In a pond skimmer, a soft foam pad of 139 × 20 mm filters 2,500 l/h, and this grid holds it clear of the deck so that water can gather from the pad's whole area. With z = 0 on the deck and the origin at its centre, the round room is 67.6 mm in radius; the pump's inlet lies 25 mm off centre, 28.6 mm in bore, with its neck, 33 mm across, and its two lugs standing 2.4 mm high, the lugs reaching 20 mm to either side of the inlet's axis, square to the line from it to the origin, and a bump 7 mm wide and 1.5 mm high sits at the origin. It works under water, comes out by hand for cleaning, carries the pad as it clogs and is sucked down, and is needed 20,000 times a year.

The inlet is off centre, so water from the far side must cross under the pad. The grid's plate is 2 mm thick, with its top at 9.6 mm. That leaves 5.2 mm over the pump's neck for water to turn into the inlet.

Forty-eight radial slots, 4 mm wide, give about 40 cm²: 694 / 40 = 17 cm/s through the plate. They lie in two rings, 18 inside and 30 outside, which spreads the flow over the pad.

A rim of 67 mm radius carries the edge. A clogged pad would bow the middle down, so a 12 mm foot stands there. It is hollow, and fits over the bump in the deck. Six arms of rib, 3 mm deep, tie foot and rim together and still leave 4.6 mm of free height.

It is injection moulded in polypropylene, in a plain two-part mould, since every slot and rib points along z.

The part in build123d (millimetres):

```python
"""Foam grid."""

import functools
import math
from build123d import *

DRAFT = 1
RIB_T = 1.5


def lean(depth, angle=DRAFT):
    """How far a drafted face moves in over that depth."""
    return depth * math.tan(math.radians(angle))


GRID_R, GRID_H, GRID_T, GRID_RIBS, GRID_RIB_H, GRID_FOOT_D = 67, 9.6, 2, 6, 3, 12
GRID_SLOTS = ((18, 24, 18), (30, 48, 24))  # count, radius, length
SLOT_W = 3.5
UP = (Align.CENTER, Align.CENTER, Align.MIN)


def outline(*corners, on=Plane.XZ):
    """A closed sketch through its corners; a third number rounds that corner."""
    with BuildSketch(on) as sketch:
        Polygon(*[corner[:2] for corner in corners], align=None)
        for a, b, *radius in corners:
            if radius:
                fillet(sketch.vertices().sort_by_distance((a, b, 0))[0], radius[0])
    return sketch.sketch


def pad(x, y, z, length, width, radius=0):
    """A level rectangle about that point."""
    with BuildSketch(Plane(origin=(x, y, z))) as sketch:
        RectangleRounded(length, width, radius) if radius else Rectangle(length, width)
    return sketch.sketch


def slot_rings(rings, width, z=0):
    """Rings of radial slots, each given by count, radius and length."""
    with BuildSketch(Plane.XY.offset(z)) as sketch:
        for count, radius, length in rings:
            with PolarLocations(radius, count, start_angle=180 / count):
                SlotOverall(length, width)
    return sketch.sketch


@functools.cache
def make_foam_grid():
    under, top_r = GRID_H - GRID_T, GRID_R - lean(GRID_H)
    with BuildPart() as grid:
        revolve(outline((0, GRID_H), (top_r, GRID_H, 2.5), (GRID_R, 0), (GRID_R - GRID_T, 0), (top_r - GRID_T, under, 0.5), (0, under)), Axis.Z)
        for k in range(GRID_RIBS // 2):
            extrude(pad(0, 0, under, 2 * top_r - GRID_T, 1.4).rotate(Axis.Z, k * 360 / GRID_RIBS), -GRID_RIB_H, taper=DRAFT)
        # Hollow foot under the middle
        foot = GRID_FOOT_D / 2
        Cone(foot - lean(under), foot, under, align=UP)
        Cone(foot - RIB_T + lean(under), foot - RIB_T, under, align=UP, mode=Mode.SUBTRACT)
        extrude(slot_rings(GRID_SLOTS, SLOT_W + 0.5, under), GRID_T, mode=Mode.SUBTRACT)
    return grid.part


result = make_foam_grid()
```
